We need the floor of an equipment bay that lies between two lifting columns of a low transport vehicle. There are two bays per vehicle, 24 plates a year, and the rear bay is the front one turned half round.

Origin: the middle of the bay, x across, in mm.
- Sills run along both sides, with inner edges at x = ±745 and undersides 65 above the ground. Nothing may hang lower.
- Crossbeams close the bay at y = ±230.
- Two motor drives, 1.6 kg each, have M6 foot screws at (336, -40) and (544, -40), and at (-336, 40) and (-544, 40).
- Two hydraulic blocks, up to 9 kg, have theirs at (640, -194) and (640, -66), and at (-640, 194) and (-640, 66).

The columns' brackets press the sills toward each other with 30 kN. Screws can be reached only from above.

The plate is both a floor and a strut between the sills. I use 12 mm S355, laser cut to 1,490 x 460 mm, flush with the sills' undersides and welded all round.

The 30 kN from the columns spreads over 460 x 12 mm, which is 5.4 MPa. As a pin-ended strut 1,490 mm long the plate would buckle only near 62 kN, so it needs no ribs for this load.

Nobody can hold a nut underneath, so the eight M6 holes are threaded in the plate itself. At 12 mm the thread is two diameters deep, and no screw needs to stick out below the 65 mm line. The holes are finished after welding, when the plate no longer moves.

The pattern repeats after half a turn, so the same plate serves the front and the rear bay.

CAD program (build123d, mm):

```python
"""Lift belly, about the middle of the bay; z = 0 is the plate's underside, 65 above the ground."""

from build123d import *

FLOOR = 65
WHEEL_PITCH = 405
PAIR_Y = 1862.5
LIFT_X = 1050
LIFT_Y = 1225
STATIONS = [-PAIR_Y - WHEEL_PITCH / 2, -PAIR_Y + WHEEL_PITCH / 2, *(k * WHEEL_PITCH for k in range(-2, 3)), PAIR_Y - WHEEL_PITCH / 2, PAIR_Y + WHEEL_PITCH / 2]
BELLY_T = 12
RAIL_IN = 745
BELLY_TOP = FLOOR + BELLY_T
BAY_HALF = 230
SERVO_X, SERVO_OFFSET, SERVO = 440, 110, (190, 70, 120)
FOOT_OUT = 9
LIFT_SERVO_Y = -40
ACCUMULATOR_AT = (640, -130)
ACCUMULATOR = (190, 110, 50)
TRAY_Y = 486
TIE_Y = 464
PANEL_SCREWS = (490, 300)
BRAKE_UNITS = {
    "Brake converter": ((215, 115, 50), (110, 1590), [(-70, -20), (70, -20), (90, 35)]),
    "Brake box": ((200, 90, 70), (150, 2100), [(x, y) for y in (25, -25) for x in (-80, -30, 20, 70)]),
}
ON = (Align.CENTER, Align.CENTER, Align.MIN)
UNDER = (Align.CENTER, Align.CENTER, Align.MAX)
CUT = Mode.SUBTRACT
HALF_TURN = Rot(0, 0, 180)
BOTH_ENDS = [Location(), HALF_TURN]


def grid(a, b):
    return [(s * a / 2, t * b / 2) for s in (-1, 1) for t in (-1, 1)]


def holes(places, d, depth):
    """Holes that go down from each place."""
    with Locations(*places):
        Cylinder(d / 2, depth, align=UNDER, mode=CUT)


def feet(size):
    return [(s * (size[0] / 2 + FOOT_OUT), 0) for s in (-1, 1)]


def servo_y(station):
    return station + (SERVO_OFFSET if station <= 0 else -SERVO_OFFSET)


LIFTS = [turn * Pos(LIFT_X, y, 0) for turn in BOTH_ENDS for y in (-LIFT_Y, LIFT_Y)]
SERVOS = [turn * Pos(SERVO_X, servo_y(y), BELLY_TOP) for turn in BOTH_ENDS for y in STATIONS] + [at * Pos(SERVO_X - LIFT_X, LIFT_SERVO_Y, BELLY_TOP) for at in LIFTS]
OIL_BLOCKS = [at * Pos(ACCUMULATOR_AT[0] - LIFT_X, ACCUMULATOR_AT[1], BELLY_TOP) for at in LIFTS]
TRAYS = [turn * Pos(0, -TRAY_Y, BELLY_TOP) for turn in BOTH_ENDS]
PANEL_PLACES = [turn * Pos(0, -PAIR_Y, BELLY_TOP) for turn in BOTH_ENDS]
BRAKE_PLACES = {name: Pos(*at, BELLY_TOP) for name, (_, at, _) in BRAKE_UNITS.items()}
ACCUMULATOR_FEET = [(0, s * (ACCUMULATOR[1] / 2 + FOOT_OUT)) for s in (-1, 1)]
centre = -LIFT_Y
half = BAY_HALF

patterns = [(SERVOS, feet(SERVO), 6), (OIL_BLOCKS, ACCUMULATOR_FEET, 6), (PANEL_PLACES, grid(*PANEL_SCREWS), 6), (TRAYS, [(0, -TIE_Y), (0, TIE_Y)], 10)]
patterns += [([HALF_TURN * at], feet(BRAKE_UNITS[name][0]), 6) for name, at in BRAKE_PLACES.items()]
with BuildPart() as plate:
    Box(2 * RAIL_IN, 2 * half, BELLY_T, align=ON)
    for units, points, m in patterns:
        if here := [Pos(0, -centre, -FLOOR) * at * Pos(*p) for at in units for p in points if abs(at.position.Y - centre) < half]:
            holes(here, m, BELLY_T)

result = plate.part
```
